Output member of a robot-joint reducer, which turns the arm and holds three crankshafts' front ends. Heights z from the housing flange; 10,000 a year.

- Arm: face z = 36, recess 158 H7; six M14 screws, 76 kN each, 118 mm circle, 13 degrees either side of 0, 120 and 240; 6 mm pin at radius 69.5, 0 degrees.
- Seal lip: 158 mm, z = 16.5 to 26.5.
- Cranks: radius 42, at 60, 180 and 300 degrees. Cups 40 mm, backs at z = 13.75, held by bore circlips. Gears 58.3 mm across, z = 22.5 to 30.5.
- Central pinion: 32.7 mm.
- Main bearing: bore 148, z = -1 to 16.
- Rear plate: meets this part at z = -28, through windows in discs (z = -1 to -25) orbiting 1.4 mm. Windows at 0, 120 and 240 degrees: radii 26 to 64, 26 mm from crank axes, corners R8.
- Emergency torque: 3,920 N m.

Pockets on one side and posts on the other suit a casting, so this is sand-cast ductile iron, machined and with ground bearing seats.

The gears sink into 68 mm pockets, 16 mm deep. Each M14 hole is 43.2 mm from a gear axis, so a round pocket would leave 2.2 mm beside the thread. A 26 mm boss makes that at least 4 mm and still clears the gear tips by 1.0 mm. The boss tops slope at 45 degrees to lead the gears in. The first 4 mm of each hole are plain, since the land at the rim is too narrow for a loaded thread; 20 mm of thread follow.

The three posts are rounded triangles, 2 mm inside the windows all round: 1.4 mm for the orbit and 0.6 mm to spare. Their ends have six M10 threads and three taper-pin seats for the rear plate. The cup seats are finished together with the plate's, so that the cranks run true.

CAD program (CadQuery, mm):

```python
"""Output carrier."""

import math
import cadquery as cq

LEAD = 0.5  # lead-in of seats and bores
EDGE = 1  # chamfer of outer edges, and of the mouths of mounting holes
DRILL_POINT = 140
TAP_RUN_OUT = 3.5  # pitches that a blind hole is drilled past its thread
STAGE_FRONT = -1
STAGE_HALF = 12  # room for one disc
STAGE_MIDDLE = STAGE_FRONT - STAGE_HALF
STAGE_REAR = STAGE_MIDDLE - STAGE_HALF
MAIN_BORE = 148
MAIN_W = 17
MAIN_SEAT = MAIN_BORE + 0.02  # k6
CRANKS = 3
CRANK_R = 42
CRANK_ANGLES = [360 * (k + 0.5) / CRANKS for k in range(CRANKS)]
POST_ANGLES = [360 * k / CRANKS for k in range(CRANKS)]
CARRIER_D = 158
CARRIER_FACE = 36
CARRIER_SHOULDER = STAGE_FRONT + MAIN_W
CARRIER_GAP = 3  # from the discs to either half of the carrier
CARRIER_BACK = STAGE_FRONT + CARRIER_GAP
CENTRE_BORE = 34  # passes the robot's input pinion
CENTRE_CHAMFER = 1.5
POCKET_D = 68
POCKET_FLOOR = 20
POCKET_FILLET = 1
RECESS_D = 65  # round the pinion, between the three pockets
RECESS_STEP_D, RECESS_STEP_DEPTH = 69, 4
OUTPUT_CIRCLE, OUTPUT_SPREAD = 118, 13
OUTPUT_THREAD, OUTPUT_PITCH = 14, 2  # thread
MOUTH_D, MOUTH_CHAMFER = 14.5, 0.3  # plain, so that no thread bears on the narrow land beside a pocket
MOUTH_DEPTH = 4
OUTPUT_THREAD_L, OUTPUT_RUN_OUT = 20, 3  # the run-out in pitches
OUTPUT_DEPTH = MOUTH_DEPTH + OUTPUT_THREAD_L
BOSS_D, BOSS_BLEND, BOSS_RAMP = 26, 10, 5
LOCATOR_R, LOCATOR_D = 69.5, 6
LOCATOR_DEPTH = 12
POST_OUTER_R, POST_INNER_R, POST_FLANK_R, POST_CORNER_R = 62, 28, 28, 6
POST_END = STAGE_REAR - CARRIER_GAP
SCREW_D = 10
SCREW_PITCH = 1.5
SCREW_R, SCREW_SPREAD = 52, 14
SCREW_THREAD_DEPTH = 25
DOWEL_D, DOWEL_L, DOWEL_TAPER = 10, 32, 50  # taper pins ISO 8736, 1 : 50
DOWEL_GRIP = 0.02  # driven 1 mm past hand-tight
DOWEL_RADII = (37, 39, 39)  # one stands further in, so the plate fits one way only
DOWEL_TIP = POST_END + DOWEL_L / 2
DOWEL_SEAT_END = DOWEL_TIP + 2
DOWEL_DRILL, DOWEL_HOLE_DEPTH = 9.8, 21
TAPER_OD = 40
TAPER_T = 13.25
CUP_SEAT = TAPER_OD - 0.03  # N7
WASHER_T = 1.5
CUP_FRONT = STAGE_FRONT + WASHER_T + TAPER_T  # the cups' backs
BORE_CLIP_T, BORE_CLIP_GROOVE, BORE_CLIP_SLOT = 1.75, 42.5, 1.85  # DIN 472, 40
GROOVE_FRONT = CUP_FRONT + BORE_CLIP_T - BORE_CLIP_SLOT  # inner flanks; each circlip bears on the outer one, so the cranks have no end float


def polar(radius, angle):
    return radius * math.cos(math.radians(angle)), radius * math.sin(math.radians(angle))


CRANK_SPOTS = [polar(CRANK_R, a) for a in CRANK_ANGLES]
OUTPUT_SPOTS = [polar(OUTPUT_CIRCLE / 2, a + side * OUTPUT_SPREAD) for a in POST_ANGLES for side in (-1, 1)]
SCREW_SPOTS = [polar(SCREW_R, a + side * SCREW_SPREAD) for a in POST_ANGLES for side in (-1, 1)]
DOWEL_SPOTS = [polar(r, a) for r, a in zip(DOWEL_RADII, POST_ANGLES)]


def point_height(d, angle=DRILL_POINT):
    return d / 2 / math.tan(math.radians(angle / 2))


def hole(*corners):
    """The room of a stepped hole along z, from the corners (diameter, z) of its wall."""
    ends = [(0, z) for d, z in (corners[-1], corners[0]) if d]
    section = [(d / 2, z) for d, z in (*corners, *ends)]
    return cq.Workplane("XZ").polyline(section).close().revolve(360, (0, 0), (0, 1))


def through_hole(d, z0, z1, lead0, lead1):
    """A hole from z0 up to z1 with a chamfer at each mouth."""
    return hole((d + 2 * lead0, z0), (d, z0 + lead0), (d, z1 - lead1), (d + 2 * lead1, z1))


def blind_hole(d, face, depth, lead, way, pitch=0, run_out=TAP_RUN_OUT):
    """A blind hole that goes from a face along way; with a pitch it is tapped so deep and drilled further."""
    core, drilled = d - pitch, depth + run_out * pitch
    wall = [(d + 2 * lead, 0), (d, lead), *([(d, depth), (core, depth)] if pitch else []), (core, drilled), (0, drilled + point_height(core))]
    return hole(*[(across, face + way * deep) for across, deep in wall])


def dowel_seat(z, lead=0.0):
    """The corner (diameter, z) of a taper pin's seat, which runs through the rear plate into a post."""
    return DOWEL_D - DOWEL_GRIP + (DOWEL_TIP - z) / DOWEL_TAPER + 2 * lead, z


def at(spots, room):
    """The same room at each of the spots."""
    return cq.Workplane("XY").pushPoints(spots).eachpoint(lambda loc: room.val().moved(loc))


def posts():
    """The three rounded triangles between the cranks: the carrier's posts."""
    height = CARRIER_BACK - POST_END
    return (
        cq.Workplane(cq.Plane(origin=(0, 0, POST_END), xDir=(-1, 0, 0), normal=(0, 0, 1)))  # x points at a crank
        .circle(POST_OUTER_R)
        .circle(POST_INNER_R)
        .extrude(height)
        .polarArray(CRANK_R, 0, 360, CRANKS)
        .circle(POST_FLANK_R)
        .cutBlind(height)
        .edges("|Z")
        .fillet(POST_CORNER_R)
        .faces("<Z")
        .edges()
        .chamfer(LEAD)
    )


def on_boss(edge):
    spot = edge.Center().toTuple()[:2]
    return min(abs(math.dist(spot, c) - BOSS_D / 2) for c in OUTPUT_SPOTS) < 0.001


def gear_pockets():
    """The three pockets at the height of the gears: round, less the bosses of the output threads."""
    depth = CARRIER_FACE - POCKET_FLOOR
    return (
        cq.Workplane("XY", origin=(0, 0, POCKET_FLOOR))
        .polarArray(CRANK_R, CRANK_ANGLES[0], 360, CRANKS)
        .circle(POCKET_D / 2)
        .extrude(depth)
        .polarArray(OUTPUT_CIRCLE / 2, -OUTPUT_SPREAD, 360, CRANKS)
        .circle(BOSS_D / 2)
        .polarArray(OUTPUT_CIRCLE / 2, OUTPUT_SPREAD, 360, CRANKS)
        .circle(BOSS_D / 2)
        .cutBlind(depth)
        .edges("|Z")
        .filter(on_boss)
        .fillet(BOSS_BLEND)
        .faces("<Z")
        .edges()
        .fillet(POCKET_FILLET)
    )


def crank_bore(inner, outer, groove):
    """A cup's seat from the inner to the outer face of a carrier half, with the circlip's groove behind the cup."""
    groove_end = groove + BORE_CLIP_SLOT
    return hole((CUP_SEAT + 2 * LEAD, inner), (CUP_SEAT, inner + LEAD), (CUP_SEAT, groove), (BORE_CLIP_GROOVE, groove),
                (BORE_CLIP_GROOVE, groove_end), (CUP_SEAT, groove_end), (CUP_SEAT, outer - LEAD), (CUP_SEAT + 2 * LEAD, outer))


flange = (
    cq.Workplane("XY", origin=(0, 0, CARRIER_SHOULDER))
    .circle(CARRIER_D / 2)
    .extrude(CARRIER_FACE - CARRIER_SHOULDER)
    .faces(">Z")
    .edges()
    .chamfer(EDGE)
    .faces("<Z")
    .edges()
    .chamfer(LEAD)
)
carrier = (
    cq.Workplane("XY", origin=(0, 0, CARRIER_BACK))
    .circle(MAIN_SEAT / 2)
    .extrude(CARRIER_SHOULDER - CARRIER_BACK)
    .faces("<Z")
    .edges()
    .chamfer(LEAD)
    .union(flange)
    .union(posts())
    .cut(gear_pockets())
)

# the rim's chamfer runs on over the bosses, and leads the gear in
ramp = hole((POCKET_D + 2 * (LEAD - BOSS_RAMP), CARRIER_FACE - BOSS_RAMP), (POCKET_D + 2 * LEAD, CARRIER_FACE))
carrier = carrier.cut(at(CRANK_SPOTS, ramp))

step = CARRIER_FACE - RECESS_STEP_DEPTH
recess = hole((RECESS_D, POCKET_FLOOR), (RECESS_D, step)).faces("<Z").edges().fillet(POCKET_FILLET)
recess_step = (
    hole((RECESS_STEP_D, step), (RECESS_STEP_D, CARRIER_FACE - LEAD), (RECESS_STEP_D + 2 * LEAD, CARRIER_FACE))
    .faces("<Z")
    .edges()
    .fillet(POCKET_FILLET)
)
carrier = carrier.cut(recess).cut(recess_step)

carrier = carrier.cut(through_hole(CENTRE_BORE, CARRIER_BACK, POCKET_FLOOR, LEAD, CENTRE_CHAMFER))
carrier = carrier.cut(at(CRANK_SPOTS, crank_bore(CARRIER_BACK, POCKET_FLOOR, GROOVE_FRONT)))

output_hole = blind_hole(OUTPUT_THREAD, CARRIER_FACE, OUTPUT_DEPTH, MOUTH_CHAMFER, -1, OUTPUT_PITCH, OUTPUT_RUN_OUT)
mouth = blind_hole(MOUTH_D, CARRIER_FACE, MOUTH_DEPTH, MOUTH_CHAMFER, -1)
carrier = carrier.cut(at(OUTPUT_SPOTS, output_hole)).cut(at(OUTPUT_SPOTS, mouth))

locator = blind_hole(LOCATOR_D, CARRIER_FACE, LOCATOR_DEPTH, EDGE, -1)
carrier = carrier.cut(at([(LOCATOR_R, 0)], locator))

screw_hole = blind_hole(SCREW_D, POST_END, SCREW_THREAD_DEPTH, LEAD, 1, SCREW_PITCH)
carrier = carrier.cut(at(SCREW_SPOTS, screw_hole))

drilled = POST_END + DOWEL_HOLE_DEPTH
dowel_hole = hole(dowel_seat(POST_END, LEAD), dowel_seat(POST_END + LEAD), dowel_seat(DOWEL_SEAT_END), (DOWEL_DRILL, DOWEL_SEAT_END),
                  (DOWEL_DRILL, drilled), (0, drilled + point_height(DOWEL_DRILL)))
carrier = carrier.cut(at(DOWEL_SPOTS, dowel_hole))

result = carrier
```
